- Throws a bulb's light forwards in a wide beam, and screens the outer shade from its heat.
- Datum: the ends of four M3 standoffs at 30 mm radius, z = 0, on the head's axis. Light leaves downwards.
- Bulb: A19, up to 100 W. Its neck, about 27 mm across, passes z = 0. Its 60 mm globe is centred at z = −48, and its tip is at z = −78.
- The lampholder, 38 mm across, ends at z = +5.
- Outer shade: 116 mm inside radius at z = −102, mouth at z = −122. Keep 4 mm or more of air to it.
- The part must be earthed through its fixings and come out for cleaning.
- 3,000 a year.

The form is a bell round the bulb, spun from aluminium 3003-H14. It carries nothing but itself, so 0.8 mm is enough and the head stays light. White powder coating scatters the light into a wide, even beam.

A flat top of 37 mm radius sits against the standoffs, with four 3.4 mm holes for M3 screws. Toothed washers under their heads bite through to bare metal for the earth. The 46 mm centre hole leaves 9.5 mm round the bulb's neck.

One arc of 290 mm radius opens from the flat to a rim of 109 mm radius, and leaves about 49 mm beside the globe at its widest. The rim ends at about z = −103, some 25 mm beyond the bulb's tip, which hides the bulb from the side.

The edge is turned outwards on a 3 mm radius through 60°, which stiffens it. It is then 223 mm across and clears the shade by 4.4 mm.

The model, in CadQuery:

```python
"""Reflector. The standoffs' ends, z = 0 in the brief, lie at z = 123 here."""

import math

import cadquery as cq

SHEET = 1
BELL_ARC = 290
DECK_Z = 132
DECK_HOLE = 46
REFLECTOR_T, REFLECTOR_R, REFLECTOR_RIM_Z, REFLECTOR_TOP_R = 0.8, 109, 22, 37
POSTS, POST_R, POST_L = 4, 30, 8  # standoffs, which carry the reflector
REFLECTOR_Z = DECK_Z - SHEET - POST_L
M3_HOLE = 3.4
CORNER_R = 2
CURL_R, CURL_ANGLE = 3, 60


def polar(centre, radius, angle):
    return centre[0] + radius * math.cos(angle), centre[1] + radius * math.sin(angle)


def spun_bell(hole_r, top_z, top_r, rim, arc, thickness):
    """A spun bell: flat top, rounded corner, one long arc and a rolled rim."""
    # centre of the long arc, and the direction from it to the rim
    dx, dz = rim[0] - top_r, rim[1] - top_z
    half_angle = math.asin(math.hypot(dx, dz) / 2 / arc)
    rim_angle = math.atan2(dz, dx) - half_angle + math.pi / 2
    bell = polar(rim, -arc, rim_angle)

    # centre of the rounded corner, tangent to the flat top and the long arc
    corner_z = top_z - CORNER_R
    corner = (bell[0] + math.sqrt((arc - CORNER_R) ** 2 - (corner_z - bell[1]) ** 2), corner_z)
    corner_angle = math.atan2(corner[1] - bell[1], corner[0] - bell[0])

    # centre of the rolled rim
    curl = polar(rim, CURL_R, rim_angle)
    curl_start = rim_angle + math.pi
    curl_end = curl_start + math.radians(CURL_ANGLE)

    def side(t):
        """Points along the sheet's line at a distance t from the inside."""
        return [
            (hole_r, top_z + t),
            (corner[0], top_z + t),
            polar(corner, CORNER_R + t, (math.pi / 2 + corner_angle) / 2),
            polar(corner, CORNER_R + t, corner_angle),
            polar(bell, arc + t, (corner_angle + rim_angle) / 2),
            polar(bell, arc + t, rim_angle),
            polar(curl, CURL_R - t, (curl_start + curl_end) / 2),
            polar(curl, CURL_R - t, curl_end),
        ]

    inner, outer = side(0), side(thickness)
    return (
        cq.Workplane("XZ")
        .moveTo(*inner[0])
        .lineTo(*inner[1])
        .threePointArc(inner[2], inner[3])
        .threePointArc(inner[4], inner[5])
        .threePointArc(inner[6], inner[7])
        .lineTo(*outer[7])
        .threePointArc(outer[6], outer[5])
        .threePointArc(outer[4], outer[3])
        .threePointArc(outer[2], outer[1])
        .lineTo(*outer[0])
        .close()
        .revolve(360, (0, 0, 0), (0, 1, 0))
    )


reflector = spun_bell(
    DECK_HOLE / 2,
    REFLECTOR_Z - REFLECTOR_T,
    REFLECTOR_TOP_R,
    (REFLECTOR_R, REFLECTOR_RIM_Z),
    BELL_ARC,
    REFLECTOR_T,
)

post_holes = (
    cq.Workplane("XY", origin=(0, 0, REFLECTOR_Z))
    .polarArray(POST_R, 0, 360, POSTS)
    .circle(M3_HOLE / 2)
    .extrude(-2 * SHEET)
)

result = reflector.cut(post_holes)
```
